In a toy car's gearbox this gear turns the drive through a right angle and slows it. It runs on a fixed 2 mm steel pin; heights are measured along the pin from the motor's axis, which crosses it. The motor's pinion has 8 teeth (module 0.5, 20 degrees, shifted 0.45 module, tip radius 2.68 mm) and lies 4.65 to 8.15 mm from the pin's axis. The gear must turn at a third of its speed, about 1,770 rpm. It drives a 36-tooth spur wheel of the same module, shifted -0.45, with its axis 11.25 mm from the pin and its teeth between heights -1 and 0.9 mm. The housing's seat is at -4.05 mm and the next gear begins at 3.2 mm. With the car's wheel held, the torque here is up to 7.5 N mm. The yearly number is 100,000, greased for life.

Three times 8 gives 24 crown teeth. The spur side follows from the centre distance: 2 x 11.25 / 0.5 - 36 = 9 teeth. Both are moulded in one piece of acetal, so no joint has to carry the torque.

The crown teeth stand on a disc 13.9 mm across and 1.2 mm thick, between radii of 5.8 and 6.8 mm. Their section changes along the radius, each end shaped as the rack that rolls with the pinion there.

The 9-tooth pinion rises from the disc to height 3.05 mm, past the wheel it drives and 0.15 mm short of the next gear. At its tip the load is 7.5 / 2.93 = 2.6 N, about 17 MPa at the root over the wheel's 1.9 mm face. The 2.1 mm bore leaves 0.7 mm under the teeth and runs the full 7 mm, which keeps the crown from tilting out of mesh.

The model, in FreeCAD:

```python
"""Crown gear."""

import math
import FreeCAD as App
import Part
from FreeCAD import Vector

LEAD_IN = 0.3
BOX_HALF = 9.5
MODULE, PRESSURE, BACKLASH = 0.5, math.radians(20), 0.1
MOTOR_TEETH, CROWN_TEETH, MOTOR_SHIFT = 8, 24, 0.45
FAST_PINION, FAST_WHEEL, FAST_SHIFT = 9, 36, 0.45
ADDENDUM = {FAST_PINION: 0.9, FAST_WHEEL: 1.2}
TIP_ROOM = 0.25
PIN_D = 2
PIN_RUN_PLAY = 0.1
CROWN_BACK, CROWN_ROOT, CROWN_TIP, CROWN_PINION_TOP = -4, -2.8, -1.65, 3.05
CROWN_IN, CROWN_OUT = 5.8, 6.8


def polar(r, angle, z):
    return Vector(r * math.cos(angle), r * math.sin(angle), z)


def lead_in(d):
    """The chamfer at the mouth of a bore that opens toward +z at z = 0."""
    height = LEAD_IN + 0.1
    return Part.makeCone(d / 2 - 0.1, d / 2 + LEAD_IN, height, Vector(0, 0, -height))


def involute(angle):
    return math.tan(angle) - angle


def half_tooth(teeth, shift, r):
    """Half the angle that a tooth takes at the radius r, less its share of the backlash."""
    pitch = MODULE * teeth / 2
    base = pitch * math.cos(PRESSURE)
    thick = MODULE * (math.pi / 2 + 2 * shift * math.tan(PRESSURE)) - BACKLASH / 2
    return thick / (2 * pitch) + involute(PRESSURE) - involute(math.acos(min(base / r, 1)))


def tip_radius(teeth, shift):
    return MODULE * (teeth / 2 + shift + ADDENDUM[teeth])


def gear_outline(teeth, shift, mate, z):
    """Involute teeth at the height z, one of them on +x, deep enough for a mate with that many teeth."""
    pitch = MODULE * teeth / 2
    root, tip = pitch + MODULE * (shift - ADDENDUM[mate] - TIP_ROOM), tip_radius(teeth, shift)
    start = max(pitch * math.cos(PRESSURE), root)
    flank = [(r, half_tooth(teeth, shift, r)) for r in (start, (start + tip) / 2, tip)]
    step = 2 * math.pi / teeth
    foot = flank[0][1]
    edges = []
    for k in range(teeth):
        mid = k * step
        rising = [polar(r, mid - a, z) for r, a in flank]
        falling = [polar(r, mid + a, z) for r, a in reversed(flank)]
        if start > root:
            edges.append(Part.LineSegment(polar(root, mid - foot, z), rising[0]).toShape())
        edges.append(Part.Arc(*rising).toShape())
        edges.append(Part.Arc(rising[-1], polar(tip, mid, z), falling[0]).toShape())
        edges.append(Part.Arc(*falling).toShape())
        if start > root:
            edges.append(Part.LineSegment(falling[-1], polar(root, mid + foot, z)).toShape())
        edges.append(Part.Arc(polar(root, mid + foot, z),
                              polar(root, (k + 0.5) * step, z),
                              polar(root, (k + 1) * step - foot, z)).toShape())
    return Part.Face(Part.Wire(edges))


def pinion_teeth(teeth, shift, mate, back, end):
    """Teeth from the height back to the height end, where they are chamfered to slide into mesh."""
    length, tip = abs(end - back), tip_radius(teeth, shift)
    along = Vector(0, 0, end - back)
    pinion = gear_outline(teeth, shift, mate, back).extrude(along)
    cone = Part.makeCone(tip - LEAD_IN + length, tip - LEAD_IN, length, Vector(0, 0, back), along)
    return pinion.common(cone)


def crown_tooth(r):
    """A crown tooth's section at the radius r: the rack that rolls with the motor pinion there."""
    rolling = r * MOTOR_TEETH / CROWN_TEETH
    lean = math.tan(math.acos(MODULE * MOTOR_TEETH / 2 * math.cos(PRESSURE) / rolling))
    half = math.pi * r / CROWN_TEETH - rolling * half_tooth(MOTOR_TEETH, MOTOR_SHIFT, rolling) - BACKLASH / 2
    tip, root = (half - (z + rolling) * lean for z in (CROWN_TIP, CROWN_ROOT))
    return Part.makePolygon([
        Vector(r, -root, CROWN_ROOT),
        Vector(r, root, CROWN_ROOT),
        Vector(r, tip, CROWN_TIP),
        Vector(r, -tip, CROWN_TIP),
        Vector(r, -root, CROWN_ROOT),
    ])


tooth = Part.makeLoft([crown_tooth(CROWN_IN), crown_tooth(CROWN_OUT)], True, True)
crown = [tooth.rotated(Vector(0, 0, 0), Vector(0, 0, 1), k * 360 / CROWN_TEETH) for k in range(CROWN_TEETH)]

gear = Part.makeCylinder(CROWN_OUT + 0.15, CROWN_ROOT - CROWN_BACK, Vector(0, 0, CROWN_BACK))
pinion = pinion_teeth(FAST_PINION, FAST_SHIFT, FAST_WHEEL, CROWN_ROOT, CROWN_PINION_TOP)
gear = gear.multiFuse(crown + [pinion])

bore_d = PIN_D + PIN_RUN_PLAY
gear = gear.cut(Part.makeCylinder(bore_d / 2, BOX_HALF, Vector(0, 0, CROWN_PINION_TOP - BOX_HALF)))
gear = gear.cut(lead_in(bore_d).translated(Vector(0, 0, CROWN_PINION_TOP)))

result = gear
Part.show(result)
```
